In a small servo this compound gear takes the motor's speed down twice. It turns freely on a fixed 1.2 mm steel pin. Heights count from the seat under it, a face 3.6 mm across.

A brass pinion drives it: 7 teeth, module 0.3, shift 0.55, axis 6.45 mm from the pin, spanning -0.3 to 1.7. That mesh reduces 5 to 1. It then drives an acetal wheel of 36 teeth, module 0.3, shift -0.1, axis 7.0 mm from the pin, spanning 1.2 to 2.4, at 3.6 to 1. All teeth have a 20° pressure angle.

Another gear runs on the same pin from 2.65 up. The case wall is 5.85 mm from the pin's axis. Expect 2,800 rpm free, constant reversing and 7.7 N mm at stall, with grease. The yearly need is 200,000.

The ratios fix 35 teeth below and 10 above. The 35-tooth wheel is 11.15 mm across, which leaves about 0.27 mm to the wall.

Plain PA6 is enough here, since the upper teeth see only 7.7 N mm / 1.5 mm = 5 N. It also differs from both mates, brass and acetal, which helps wear. Moulding gives both sets of teeth in one shot.

The wheel is 0.9 mm wide, to stay under the acetal wheel. The pinion rises to 2.55 mm over the underside, so it spans its mate and keeps end play under the next gear. Its shift of 0.45 strengthens the roots and leaves 0.6 mm round the bore. The bore is 1.24 mm, from a ground core pin, for 0.04 mm of play.

Three gates feed the gear evenly, so it stays round. They are sunk 0.3 mm in the underside and lie outside the 3.6 mm seat, so no stub can rub.

The part in CadQuery (millimetres):

```python
"""First gear."""

import math
import cadquery as cq

LEAD_IN = 0.3
DECK_TOP = 19.1
STAGES = [(0.3, 7, 0.55, 35, -0.01, 0.9), (0.3, 10, 0.45, 36, -0.1, 1.2), (0.3, 12, 0.45, 34, -0.1, 2.2), (0.4, 8, 0.5, 26, 0.05, 4.4)]
PRESSURE_ANGLE, BACKLASH = 20, 0.08  # the last in modules, for each gear
PINION_TOOTH, WHEEL_TOOTH = (0.8, 1.35), (1.1, 1.1)  # addendum and dedendum, in modules
WHEEL_GAP = 0.25
END_PLAY = 0.05
BORE_PLAY = 0.04
BORE_MOUTH = 0.15
WHEEL_Z = [DECK_TOP + WHEEL_GAP + sum(s[5] + WHEEL_GAP for s in STAGES[:k]) for k in range(4)]
GATES, GATE_R, GATE_WELL_D, GATE_WELL_DEEP = 3, 2.8, 1.3, 0.3  # each gear's gates are sunk, and lie outside its thrust face
PIN_D = 1.2


def polar(r, angle):
    return r * math.cos(angle), r * math.sin(angle)


def bore(d, z0, z1, mouth=LEAD_IN):
    """A round hole from z0 to z1, with a lead-in of that size at z0."""
    way = math.copysign(1, z1 - z0)
    points = [(0, z0), (d / 2 + mouth, z0), (d / 2, z0 + way * mouth), (d / 2, z1), (0, z1)]
    return cq.Workplane("XZ").polyline(points).close().revolve(360, (0, 0), (0, 1))


def gear_outline(module, teeth, shift, addendum, dedendum, phase):
    """Involute teeth with round roots. Phase 0 puts a tooth on +x, 0.5 a gap."""
    alpha = math.radians(PRESSURE_ANGLE)
    pitch_r = module * teeth / 2
    base_r, tip_r, root_r = pitch_r * math.cos(alpha), pitch_r + module * (shift + addendum), pitch_r + module * (shift - dedendum)
    foot_r = root_r + 0.25 * module
    start_r = max(base_r, foot_r)

    def half_angle(r):
        roll = math.acos(min(base_r / r, 1))
        return (math.pi / 2 + 2 * shift * math.tan(alpha) - BACKLASH) / teeth + math.tan(alpha) - alpha - math.tan(roll) + roll

    middle_r = (start_r + tip_r) / 2
    step = 2 * math.pi / teeth
    foot = half_angle(foot_r)
    outline = cq.Workplane("XY").moveTo(*polar(foot_r, phase * step - foot))
    for k in range(teeth):
        middle = (k + phase) * step
        if start_r > foot_r:
            outline = outline.lineTo(*polar(start_r, middle - half_angle(start_r)))
        outline = (
            outline
            .threePointArc(polar(middle_r, middle - half_angle(middle_r)), polar(tip_r, middle - half_angle(tip_r)))
            .threePointArc(polar(tip_r, middle), polar(tip_r, middle + half_angle(tip_r)))
            .threePointArc(polar(middle_r, middle + half_angle(middle_r)), polar(start_r, middle + half_angle(start_r)))
        )
        if start_r > foot_r:
            outline = outline.lineTo(*polar(foot_r, middle + foot))
        outline = outline.threePointArc(polar(root_r, middle + step / 2), polar(foot_r, middle + step - foot))
    return outline.close()


def pinion_outline(stage):
    module, teeth, shift = STAGES[stage][:3]
    return gear_outline(module, teeth, shift, *PINION_TOOTH, teeth % 2 / 2)


def wheel_outline(stage):
    module, _, _, teeth, shift, _ = STAGES[stage]
    return gear_outline(module, teeth, shift, *WHEEL_TOOTH, 0.5)


stage = 0
top = WHEEL_Z[2] - END_PLAY
axle_d = PIN_D

height = top - WHEEL_Z[stage]
gate_wells = cq.Workplane("XY").polarArray(GATE_R, 0, 360, GATES).circle(GATE_WELL_D / 2).extrude(GATE_WELL_DEEP)

result = (
    wheel_outline(stage).extrude(STAGES[stage][5])
    .union(pinion_outline(stage + 1).extrude(height))
    .cut(bore(axle_d + BORE_PLAY, 0, height, BORE_MOUTH))
    .cut(gate_wells)
)
```
